The bed guides and drives the moving tray of a small dispensing robot. Datum: mid-travel, on the centre line, at the rails' seats; x along the travel.

- Two rails, 15 wide and 370 long, at y = ±30; M3 every 40 mm, nine each.
- Motor below at x = -195: pilot 38.1, M4 on a 47.14 square.
- Idler slider, 40.2 wide, runs along x with its underside at z = -2; locked by M4 at (205, ±15).
- Stops: M4 at x = ±202 and ±210, y = 30; a crash brings 720 N.
- Home switch: M3 at (-208.5, -30) and (-189.5, -30); lead 3 mm thick passes down at (-217, -31).
- End plates: M4 at y = ±42.5, z = -1.5.
- The deck below, from x = -285 to 283, has M4 threads at x = -255, -20 and 140, y = ±14.
- The carriage, 100 wide, passes at z = 16. Its belt clamp hangs lower, to z = -1.5 between y = -14 and 5. Resin may drip beside it.
- A sheet cover, 80 wide, lies over the rails at z = 27.5, and the carriage passes round it.
- 150 a year.

Seats, slider groove and side walls all run along the travel, so the bed is a length of 6063 extrusion, 100 mm wide and 504 mm long. Milling it from plate would cut most of the metal away.

Extruded faces aren't true enough for rails. Both seats and the motor's 38.2 mm pilot bore are therefore milled in one set-up, which puts the pulley in line with the travel. The motor's flange bears on the underside, so the bed is clamped down on that face for milling; this keeps the pulley square to the seats. One rail lies against a shoulder 3.5 mm high. The other has 0.5 mm beside its shoulder, so that it can follow the first instead of fighting it.

The floor is 7 mm thick and takes the threads for rails, stops and motor directly. A groove 41 mm wide and 2 mm deep guides the slider, and lets the belt clamp pass 0.5 mm above its floor. The screws to the deck are countersunk in that floor, out of the slider's and clamp's way.

Lips along both edges rise to 15 mm, 1 mm under the carriage, and keep resin from running in at the sides. What drips from above lands on the cover, except in the 7 mm left open between it and each lip, where the carriage reaches up round it. Resin that falls there lies on the shoulder beside the rail, only 0.5 mm under the rail's guide blocks, and must be wiped off before it sets.

The model, in CadQuery:

```python
"""Y bed."""

import cadquery as cq


def both(size, middle=0):
    return middle - size, middle + size


def grid(xs, ys):
    return [(x, y) for x in xs for y in ys]


PITCH, CLEAR = 0.7, 4.5  # M4
MOTOR_PILOT = 38.1
MOTOR_HOLES = grid(both(23.57), both(23.57))  # NEMA 23
PILOT_BORE = MOTOR_PILOT + 0.1
TRAVEL_XY = 302
BED_W, BED_T, BED_LIP, LIP_T = 100, 7, 15, 3
GROOVE_W, GROOVE_D, SHOULDER_H = 41, 2, 3.5
RAIL_Y = 30
RAIL_W = 15
RAIL_PITCH = 40
RAIL_XY = 370
RAIL_FLOAT = 0.5
CARRIAGE_L = 60
END_HOLES = grid(both(42.5), [-1.5])
SLIDER_SLOTS = grid([10], both(15))
IDLER_TO_END = 30
SENSOR_X = -4
SENSOR_HOLES = both(9.5)
SENSOR_WAY = (-22, -31)
BUFFER_L = 10
STOP_SCREWS = (11, 19)
BED_SCREW_Y, SENSOR_WAY_D = 14, 5.5
Y_BED_FRONT, Y_BED_SCREWS = -279, grid((-255, -20, 140), both(BED_SCREW_Y))
IDLER_XY = 195

MOTOR_X = -(TRAVEL_XY / 2 + 44)
STOP_X = (TRAVEL_XY + CARRIAGE_L) / 2 + BUFFER_L
Y_BED_END = IDLER_XY + IDLER_TO_END

BED_HALF = [(BED_W / 2, -BED_T), (BED_W / 2, BED_LIP), (BED_W / 2 - LIP_T, BED_LIP), (BED_W / 2 - LIP_T, SHOULDER_H),
            (RAIL_Y + RAIL_W / 2, SHOULDER_H), (RAIL_Y + RAIL_W / 2, 0), (GROOVE_W / 2, 0), (GROOVE_W / 2, -GROOVE_D)]


def bed_section():
    """The outline of the extruded section of the bed."""
    loose = [(-y - RAIL_FLOAT * (k in (4, 5)), z) for k, (y, z) in enumerate(BED_HALF)]  # the second rail floats beside its shoulder
    return BED_HALF + loose[::-1]


def drill(body, diameter, points, x=0):
    """Holes through the bed, at points counted from x."""
    top = cq.Workplane("XY", origin=(x, 0, 0))
    return body.copyWorkplane(top).pushPoints(points).hole(diameter)


def bed_holes(bed):
    rails = cq.Workplane("XY")
    bed = bed.copyWorkplane(rails).rarray(RAIL_PITCH, 2 * RAIL_Y, RAIL_XY // RAIL_PITCH, 2).hole(3)
    bed = drill(bed, 4, [(side * (STOP_X + x), RAIL_Y) for side in (-1, 1) for x in STOP_SCREWS])
    bed = drill(bed, 4, MOTOR_HOLES, MOTOR_X)
    bed = drill(bed, 4, SLIDER_SLOTS, IDLER_XY)
    bed = drill(bed, 3, grid(SENSOR_HOLES, [-RAIL_Y]), MOTOR_X + SENSOR_X)
    bed = drill(bed, SENSOR_WAY_D, [SENSOR_WAY], MOTOR_X)
    return drill(bed, PILOT_BORE, [(0, 0)], MOTOR_X)


def tap(body, size, x, way, depth):
    """Blind threads in an end of the bed; their core holes run three pitches further."""
    end = cq.Workplane("YZ", origin=(x, 0, 0))
    for diameter, deep in ((size, depth), (round(size - PITCH, 1), depth + 3 * PITCH)):
        body = body.copyWorkplane(end).pushPoints(END_HOLES).circle(diameter / 2).cutBlind(way * deep)
    return body


def make_y_bed():
    bed = (
        cq.Workplane("YZ", origin=(Y_BED_FRONT, 0, 0))
        .polyline(bed_section())
        .close()
        .extrude(Y_BED_END - Y_BED_FRONT)
    )
    bed = bed_holes(bed)
    groove = cq.Workplane("XY", origin=(0, 0, -GROOVE_D))
    bed = bed.copyWorkplane(groove).pushPoints(Y_BED_SCREWS).cskHole(CLEAR, 2.24 * 4, 90)  # ISO 10642
    bed = tap(bed, 4, Y_BED_FRONT, 1, 8)
    return tap(bed, 4, Y_BED_END, -1, 8)


result = make_y_bed()
```
